- Sloping top member of a small wooden gable; it carries the edge of a plywood roof at 30°.
- Datum: the gable's centreline at the roof's underside.
- At the centreline it meets a matching member from the other side.
- At its foot it meets a post 18 mm thick. The post's upright inner edge is 300 mm from the centreline, with a groove 8.2 mm wide and 10 mm deep.
- Gable boards 8 mm thick close the triangle below and must be held along the slope, free to swell.
- A person leaning on the roof puts up to 100 N on it at mid-length.
- Outdoors, under the roof's edge.
- Four per hutch: 20,000 a year.

Both ends meet upright faces, so both are cut plumb, 30° off square. The body is 346 mm long on the slope, from 300 / cos 30°. I use planed spruce, 30 mm deep and 18 mm thick like the post.

A groove 8.2 mm wide and 10 mm deep runs the full length of the lower edge and holds the boards without nails or screws. Even if I count only the 20 mm above it, 100 N at mid-length gives 7,500 / 1,200 = 6.3 MPa.

The foot carries an 8 mm tenon that enters the post's groove by 9.5 mm. At the peak, two plumb faces glued end to end would be weak, so a 6 mm hole, 15 mm deep, takes a dowel across the joint. It sits 16.5 mm below the peak, which leaves about 3 mm of wood between it and the groove. The piece is symmetrical through its thickness, so turned over it serves the other slope.

The part in CadQuery (millimetres):

```python
"""Rafter. Plumb at both ends; the apex is the origin.

x runs down the slope, and y from the upper edge down to the grooved lower edge.
"""

import cadquery as cq
from math import cos, radians, sin, tan

BAR_W, BAR_T = 30, 18
TENON_T, FIT = 8, 0.2  # glued stub tenons, as thick as the boards
SLOT_W = TENON_T + FIT
DEEP = 10
HOUSE_W = 660
END_PLAY = 0.5
PITCH = 30
SIN, COS, TAN = sin(radians(PITCH)), cos(radians(PITCH)), tan(radians(PITCH))
HALF_SPAN = HOUSE_W / 2 - BAR_W
DOWEL_D = 6
DOWEL_HOLE = 15
DOWEL_DROP = 16.5

RAFTER_L, RAFTER_TENON = HALF_SPAN / COS, (DEEP - END_PLAY) / COS
DOWEL_SPOT = cq.Plane(
    origin=(DOWEL_DROP * SIN, DOWEL_DROP * COS, 0), xDir=(0, 0, 1), normal=(-COS, SIN, 0)
)


def bar(length, thick):
    return (
        cq.Workplane("XY")
        .polyline([(0, 0), (length, 0), (length + BAR_W * TAN, BAR_W), (BAR_W * TAN, BAR_W)])
        .close()
        .extrude(thick / 2, both=True)
    )


groove = (
    cq.Workplane("XZ", origin=(0, BAR_W, 0))
    .rect(RAFTER_L + RAFTER_TENON + BAR_W, SLOT_W, centered=(False, True))
    .extrude(DEEP)
)
dowel_hole = cq.Workplane(DOWEL_SPOT).circle(DOWEL_D / 2).extrude(-DOWEL_HOLE)

rafter = (
    bar(RAFTER_L, BAR_T)
    .union(bar(RAFTER_L + RAFTER_TENON, TENON_T))
    .cut(groove)
    .cut(dowel_hole)
)

result = rafter
```
